- Purpose: hold a plug's rubber cable, 12 to 20 mm across, against 333 N of pull and against twist.
- Datum: the rear face of the seal's flange with the gland slack; sizes run rearward.
- Seal flange: 29.6 mm across. This part must press it forward by 0.5 mm and no further.
- Housing seat: 30 mm bore, opening to 30.6 mm at the tail's end, 28 mm back. Four slots at 90 degrees, 4.2 mm wide and 0.8 mm deep, end 0.5 mm forward of the datum.
- Nut: an internal cone, 20.4 mm across at 39.5 mm back. It widens forward by 0.8 mm in radius per millimetre, up to 26.8 mm across, and moves 7.5 mm forward when tightened.
- Thrust from the nut: estimated at up to 660 N.
- Outdoors, damp, -25 to +40 °C.
- 200,000 a year.

The grip has to close by over 4 mm a side and open again, which calls for long, springy fingers in a tough plastic. I mould eight in PA6 on one ring, each 32 mm long, 2 mm thick and about 6 mm wide.

At full travel the cone moves their heels in by 7 x 0.8 = 5.6 mm, after the 0.5 mm lost to the seal. Over 27.75 mm that strains the root by 3 x 2 x 5.6 / (2 x 27.75²) = 2.2%.

Jaws 6 mm wide would meet at a bore of 14.5 mm, too wide for a 12 mm cable. So they narrow to 2.9 mm at the tip. Each has three saw teeth, 0.5 mm high, and its back slopes like the cone. Pull draws the jaws deeper into it.

Four keys on the ring, 3.8 mm wide, take the twist and bottom in their slots to protect the seal. They are too small to stop the nut's thrust: they lap the slots' ends by 0.8 - 0.2 = 0.6 mm, so they bear up to 660 / (4 x 3.8 x 0.6) = 72 MPa, and damp PA6 yields at about 45 MPa. The seal can therefore be pressed by more than its 0.5 mm, and that need isn't met. No key that enters these slots cures it: even one that filled them would bear 660 / (4 x 4.2 x 0.8) = 49 MPa.

Before the cage or the housing is made, the lead engineer has to decide whether the slots may be widened to 12.4 mm, following the bore's curve at the same depth. I would then widen the keys to 12 mm, following the ring's curve, which brings the pressure down to 660 / (4 x 12 x 0.6) = 23 MPa. The hold in a real sheath needs a pull test, and so does the fingers' resistance to buckling.

The part in FreeCAD (millimetres):

```python
"""Clamping cage. A keyed ring of fingers; the nut's cone closes their saw-toothed jaws straight onto the cable's sheath.

The origin lies at the jaws' tips and z runs forward; the brief's datum is the ring's front face, at z = 36.
"""

import math

import FreeCAD as App
import Part
from FreeCAD import Vector

DRAFT = 0.6
SLOPE = math.tan(math.radians(DRAFT))
PLAY = 0.2
THROAT_R = 10.2
CONE_SLOPE = 0.8
FINGERS, FINGER_W, FINGER_T, FINGER_L = 8, 6, 2, 32
JAW_W, JAW_ROOT_W, JAW_L, JAW_TIP_R, HEEL_R = 2.9, 3.9, 10, 13, 16.4
TOOTH_ZS, TOOTH_L, TOOTH_H = (3, 5, 7), 1.8, 0.5
RING_R, RING_H, CAGE_KEYS, CAGE_KEY_W, CAGE_KEY_H = 14.8, 4, 4, 4, 1
CAGE_H, HEEL_Z = FINGER_L + RING_H, (HEEL_R - JAW_TIP_R) / CONE_SLOPE
FINGER_R = RING_R - (CAGE_H - JAW_L) * SLOPE
CAGE_OUTSIDE = [(JAW_TIP_R, 0), (HEEL_R, HEEL_Z), (HEEL_R, HEEL_Z + 0.6), (FINGER_R, JAW_L - 2), (RING_R, FINGER_L), (RING_R, CAGE_H)]
CAGE_BORE = [(RING_R - FINGER_T, CAGE_H), (FINGER_R - FINGER_T, TOOTH_ZS[-1] + 0.6, 0.8),
             *[p for z in reversed(TOOTH_ZS) for p in ((THROAT_R, z), (THROAT_R + TOOTH_H, z - TOOTH_L))], (THROAT_R + 1.2, 0)]
ORIGIN, AXIS = Vector(0, 0, 0), Vector(0, 0, 1)


def outline(points):
    """A face through (x, z) corners; a third number rounds that corner."""
    corners = [Vector(p[0], 0, p[1]) for p in points]
    edges = []
    start = corners[0]
    for i in range(1, len(points)):
        corner = corners[i]
        if len(points[i]) == 3:
            radius = points[i][2]
            back = (corners[i - 1] - corner).normalize()
            ahead = (corners[(i + 1) % len(corners)] - corner).normalize()
            angle = back.getAngle(ahead) / 2
            first = corner + back * (radius / math.tan(angle))
            last = corner + ahead * (radius / math.tan(angle))
            middle = corner + (back + ahead).normalize() * (radius / math.sin(angle) - radius)
            edges += [Part.makeLine(start, first), Part.Arc(first, middle, last).toShape()]
            start = last
        else:
            edges.append(Part.makeLine(start, corner))
            start = corner
    edges.append(Part.makeLine(start, corners[0]))
    return Part.Face(Part.Wire(edges))


half = [(JAW_W / 2, 0), (JAW_ROOT_W / 2, TOOTH_ZS[-1]), (FINGER_W / 2, JAW_L), (FINGER_W / 2 + 0.4, CAGE_H)]
corners = [Vector(THROAT_R - 1, y, z) for y, z in half + [(-y, z) for y, z in reversed(half)]]
finger = Part.Face(Part.makePolygon(corners + corners[:1])).extrude(Vector(HEEL_R, 0, 0))

cage = Part.makeCylinder(RING_R + 1, RING_H, Vector(0, 0, FINGER_L))
cage = cage.multiFuse([finger.rotated(ORIGIN, AXIS, i * 360 / FINGERS) for i in range(FINGERS)]).removeSplitter()

# The seam of the turned shape lies in the gap between two fingers
turned = outline(CAGE_OUTSIDE + CAGE_BORE).revolve(ORIGIN, AXIS, 360)
cage = cage.common(turned.rotated(ORIGIN, AXIS, 180 / FINGERS))

key_l, key_w = 2 * CAGE_KEY_H - 2 * PLAY, CAGE_KEY_W - PLAY
key = Part.makeBox(key_l, key_w, RING_H, Vector(RING_R - key_l / 2, -key_w / 2, FINGER_L))
cage = cage.multiFuse([key.rotated(ORIGIN, AXIS, i * 360 / CAGE_KEYS) for i in range(CAGE_KEYS)]).removeSplitter()

result = cage
Part.show(result)
```
